Please design the output spindle of a mains impact drill. Positions are along its axis from the front of the housing's neck, rearwards positive.

- The chuck screws on by 1/2-20 UNF, bears on a face at -13 and has thread room to -29. An M5 x 20 left-hand screw, its head seated at -32, secures it.
- A 14 mm spanner must hold the spindle between chuck and neck.
- A felt ring with a 15.2 mm bore, held from 2.5 to 4.5, must rub on it.
- Bearings: 6001 at 6 to 14, 688 at 40.5 to 45.5. The spindle slides 1.6 mm rearwards through both; a 12 x 1 circlip behind the first stops it forwards.
- A gear with a 10 mm bore sits from 23.5 to 33.5, on a 3 x 3.7 Woodruff key centred at 28.5.
- A 5 mm ball in the tail, its rear point at 47, passes 300 N to a plate that does not turn. The plate stands there for drilling and is slid aside for percussion.

Stall torque is 12 Nm. We build 100,000 a year.

The spindle must slide in its bearings, carry 12 Nm and hold a ball under load. I turn it from 16MnCr5 and case harden it behind the threads, which stay soft and tough; the journals, gear seat and ball seat are ground.

Diameters fall behind the 16 mm shoulder, so bearings and gear go on from the tail. The shoulder has 14 mm flats and ends at 3.7, still under the felt. That leaves 2.3 mm to the front bearing for the 1.6 mm stroke. The journals are 11.97 and 7.97 mm, 0.03 under the bearing bores.

The gear seat is 10.015 mm for a light press, then drops to 9.97, so the gear slips on and finds its key before it is pressed. This seat is the weakest section in torsion: 12,000 Nmm / 175 mm³ = 69 MPa with the key seat taken off.

The ball's seat is 4.98 mm, for a press fit. The M5 hole is tapped 18 mm deep; the screw enters 16.

The model, in CadQuery:

```python
"""Spindle."""

import math
import cadquery as cq

SLIP = 0.03
GEAR_FIT = 0.015
BALL_FIT = 0.02
HUB_X = 23.5
GEAR_BORE = 10
KEY_X = 28.5
KEY_D = 10
KEY_W = 3
KEY_DEPTH = 2.5
B6001 = (12, 28, 8)
B688 = (8, 16, 5)
FRONT_BEARING_X = 6
CIRCLIP_X = FRONT_BEARING_X + B6001[2]
CIRCLIP_GROOVE = (11.5, 1.1)
NOSE_D = 12.7
NOSE_X = (-28, -13)
RELIEF_D = 10.8
RELIEF_W = 2.15
SHOULDER_D, SHOULDER_END, FLATS, FLATS_END, FLATS_R = 16, 3.7, 14, -1, 3
PRESS_END, SEAT_END, TAIL_END = 31, 35.5, 45  # the gear slips on until it has found its key, and is pressed from there
BALL_D, THRUST_BALL_X = 5, 44.5  # the feed force of drilling runs on a greased ball in the tail
TAP_D, TAP_PITCH, TAP_DEPTH, TAP_DRILL_DEPTH = 5, 0.8, 18, 21


def tan(degrees):
    return math.tan(math.radians(degrees))


def turned(*steps):
    """A solid of revolution about z, from the corners (radius, z) of its section."""
    return cq.Workplane("XZ").polyline(steps).close().revolve(360, (0, 0, 0), (0, 1, 0))


def ring(bore, outside, z0, z1):
    return turned((bore / 2, z0), (outside / 2, z0), (outside / 2, z1), (bore / 2, z1))


nose, shoulder, gear_seat = NOSE_D / 2, SHOULDER_D / 2, (GEAR_BORE + GEAR_FIT) / 2
journal, pilot, tail = ((d - SLIP) / 2 for d in (B6001[0], GEAR_BORE, B688[0]))
spindle = turned((0, NOSE_X[0]), (nose - 0.9, NOSE_X[0]), (nose, NOSE_X[0] + 0.9), (nose, NOSE_X[1]), (shoulder, NOSE_X[1]), (shoulder, SHOULDER_END),
                 (journal, SHOULDER_END), (journal, HUB_X), (gear_seat, HUB_X), (gear_seat, PRESS_END - 0.5), (pilot, PRESS_END), (pilot, SEAT_END - 0.5),
                 (pilot - 0.5, SEAT_END), (tail, SEAT_END), (tail, TAIL_END - 0.3), (tail - 0.3, TAIL_END), (0, TAIL_END))
spindle = spindle.cut(ring(0, BALL_D - BALL_FIT, THRUST_BALL_X - BALL_D / 2, TAIL_END))
spindle = spindle.cut(ring(RELIEF_D, SHOULDER_D, NOSE_X[1] - RELIEF_W, NOSE_X[1]))
spindle = spindle.cut(ring(CIRCLIP_GROOVE[0], SHOULDER_D, CIRCLIP_X, CIRCLIP_X + CIRCLIP_GROOVE[1]))

core, tapped, drilled = (TAP_D - TAP_PITCH) / 2, NOSE_X[0] + TAP_DEPTH, NOSE_X[0] + TAP_DRILL_DEPTH
spindle = spindle.cut(turned((0, NOSE_X[0]), (TAP_D / 2, NOSE_X[0]), (TAP_D / 2, tapped), (core, tapped), (core, drilled), (0, drilled + core * tan(20))))

flats = (
    cq.Workplane("XY", origin=(0, 0, (NOSE_X[0] + FLATS_END) / 2))
    .pushPoints([(way * FLATS, 0) for way in (-1, 1)])
    .box(FLATS, 2 * shoulder, FLATS_END - NOSE_X[0])
    .edges("|Y")
    .fillet(FLATS_R)
)
spindle = spindle.cut(flats)

key = (
    cq.Workplane("XZ", origin=(GEAR_BORE / 2 - KEY_DEPTH + KEY_D / 2, KEY_W / 2, KEY_X))
    .circle(KEY_D / 2)
    .extrude(KEY_W)
)
spindle = spindle.cut(key)

result = spindle
```
